Each eye of a toy robot is a coloured lens in a dark surround, and this part is the surround. It drops into a round socket in the head, 18.6 mm across and 3.4 mm deep. From the socket's floor a central boss, 4.8 mm across, rises 1.2 mm and has a hole for the lens's 2.8 mm peg. The lens is 14 mm across, may carry a gate stub of up to 0.5 mm on its edge, and its back must come to rest 2.4 mm above the floor. The surround should not stand out beyond the socket's rim. With two eyes and 100,000 toys a year, 200,000 are needed; they see no load beyond a child's fingers.

The lens's peg can hold both pieces, so the cup needs no fastening of its own: it is clamped between lens and boss. I mould it in black ABS.

Its floor is 1.2 mm thick, which just fills the space from the boss at 1.2 mm to the lens at 2.4 mm. A 3 mm hole lets the peg through freely.

The outside is 18.2 mm, with at least 0.15 mm of room all round in the socket, so the peg alone centres the eye. The well for the lens is 15.1 mm across; the 0.55 mm gap hides the stub on the lens's edge.

Behind the floor the cup is hollow. Its back rim ends 0.55 mm above the socket's floor, so the cup's own gate mark can sit there without lifting it. In front the rim stops 0.1 mm below the socket's edge.

CAD program (FreeCAD, mm):

```python
"""Eye cup. Own origin on the back, z forward."""

from math import radians, tan
import FreeCAD as App
import Part
from FreeCAD import Vector

WALL = 1.2
SHUT_OFF = tan(radians(3))  # draft of the hollow behind the floor
RUNNING = 0.2  # play of the lens's peg in the cup's hole, on the diameter
LEAD_IN = 0.3
GATE_ROOM = 0.55  # left free over a gate's stub
FAIRING_PEG = 2.8
CUP_R = 9.1
CUP_FLOOR = 3
LENS_D = 14
LENS_SEAT = 0.6
CUP_BACK = CUP_FLOOR - GATE_ROOM


def turned(profile):
    """A profile of (radius, height) revolved about z."""
    points = [Vector(x, 0, z) for x, z in profile]
    face = Part.Face(Part.makePolygon(points + points[:1]))
    return face.revolve(Vector(0, 0, 0), Vector(0, 0, 1), 360)


def bore(d, z0, z1, mouth=LEAD_IN):
    """A straight seat from its chamfered mouth at z0 down to z1."""
    seat = Part.makeCylinder(d / 2, z0 - z1, Vector(0, 0, z1))
    lead_in = Part.makeCone(d / 2, d / 2 + mouth + 0.1, mouth + 0.1, Vector(0, 0, z0 - mouth))
    return seat.fuse(lead_in)


r, floor, well = CUP_R, CUP_BACK - LENS_SEAT, LENS_D / 2 + GATE_ROOM
cup = turned([(0, 0), (r - LEAD_IN, 0), (r, LEAD_IN), (r, CUP_BACK - 0.3),
              (well + 0.55, CUP_BACK + 0.3), (well + 0.05, CUP_BACK + 0.3), (well, floor), (0, floor)])

# outer edge of the rim
rim = [e for e in cup.Edges
       if isinstance(e.Curve, Part.Circle) and abs(e.Curve.Radius - (well + 0.55)) < 1e-4]
cup = cup.makeFillet(0.4, rim)

hollow = floor - WALL
cup = cup.cut(Part.makeCone(well, well - hollow * SHUT_OFF, hollow))
cup = cup.cut(bore(FAIRING_PEG + RUNNING, floor, 0))

result = cup.removeSplitter()
Part.show(result)
```
